One bracket a year holds a circuit board inside a dry, level tube of 103 mm bore. It hangs from the tube's end cap, whose inner face is the datum and has two M5 threads on the horizontal centre line, 12 mm either side of the axis. The cap has six holes about 10 mm wide, on a 36 mm radius, the first straight up and the others every 60 degrees. Leads come out of five; the lowest goes to a relief valve and must stay open. The board is 220 x 90 mm and lies level along the tube, with its middle 190 mm from the cap and its underside 7 mm below the axis. It has six screw points: at its middle and 105 mm either way along the tube, each 40 mm left and right. They take press-in standoffs with 4.2 mm shanks, 10 mm long over all and flush with the bracket's underside. Shocks reach 3 g.

An L in sheet metal does it: a foot against the cap and a long leaf under the board. The tube is dry, so 3 mm aluminium will serve; it is cut by laser and bent once, to a 4 mm inner radius.

The leaf is 96 mm wide and its underside lies 17 mm below the axis. Its edges are then √(48² + 17²) = 50.9 mm from the axis, just inside the 51.5 mm bore. If the free end sags by 1.7 mm it rests on the tube, which catches it in a shock.

The two lower side holes for leads are almost level with the leaf, 31 mm off centre. So the foot and the first 50 mm of leaf are only 44 mm wide, and the leads pass beside them. The leaf then flares at 45 degrees to full width before the first standoffs, at 85 mm. It ends at 310 mm, 15 mm past the last pair.

The part in CadQuery (millimetres):

```python
"""Board rack, drawn on end: the cap's inner face is z = 0, the tube's axis is the z axis and the leaf runs toward -z. Up in the tube is +y, which is RIGHT here; DOWN leads away from the cap."""

import cadquery as cq

SIDES = (-1, 1)
CLEAR = {3: 3.4, 4: 4.5, 5: 5.5, 6: 6.6, 8: 9, 10: 11, 12: 13.5}

CONTROL_L = 220
CONTROL_W = 90
CONTROL_HOLES = [(x * (CONTROL_L / 2 - 5), y * (CONTROL_W / 2 - 5)) for x in (-1, 0, 1) for y in SIDES]
RACK_T = 3
RACK_W = 96
RACK_L = 310
RACK_FOOT_W = 44
RACK_FOOT_H = 18
RACK_DROP = 17
RACK_BEND = 4
RACK_SCREWS_X, CONTROL_MID = (-12, 12), 190

RACK_NECK, RACK_STANDOFF_D = 50, 4.2

bend_y = RACK_T - RACK_DROP + RACK_BEND
bend_z = -RACK_T - RACK_BEND

piece = (
    cq.Workplane("YZ")
    .moveTo(RACK_FOOT_H, 0)
    .lineTo(bend_y, 0)
    .tangentArcPoint((-RACK_DROP, bend_z), relative=False)
    .lineTo(-RACK_DROP, -RACK_L)
    .lineTo(RACK_T - RACK_DROP, -RACK_L)
    .lineTo(RACK_T - RACK_DROP, bend_z)
    .tangentArcPoint((bend_y, -RACK_T), relative=False)
    .lineTo(RACK_FOOT_H, -RACK_T)
    .close()
    .extrude(RACK_W / 2, both=True)
)

flare = (RACK_W - RACK_FOOT_W) / 2
for s in SIDES:
    waste = [(s * RACK_FOOT_W / 2, 1), (s * RACK_FOOT_W / 2, -RACK_NECK), (s * RACK_W / 2, -RACK_NECK - flare), (s * RACK_W / 2, 1)]
    piece = piece.cut(cq.Workplane("XZ").polyline(waste).close().extrude(RACK_W, both=True))

screw_holes = (
    cq.Workplane("XY")
    .pushPoints([(x, 0) for x in RACK_SCREWS_X])
    .circle(CLEAR[5] / 2)
    .extrude(-RACK_T)
)
standoff_holes = (
    cq.Workplane("XZ", origin=(0, -RACK_DROP, 0))
    .pushPoints([(y, -CONTROL_MID - x) for x, y in CONTROL_HOLES])
    .circle(RACK_STANDOFF_D / 2)
    .extrude(-RACK_T)
)

result = piece.cut(screw_holes).cut(standoff_holes)
```
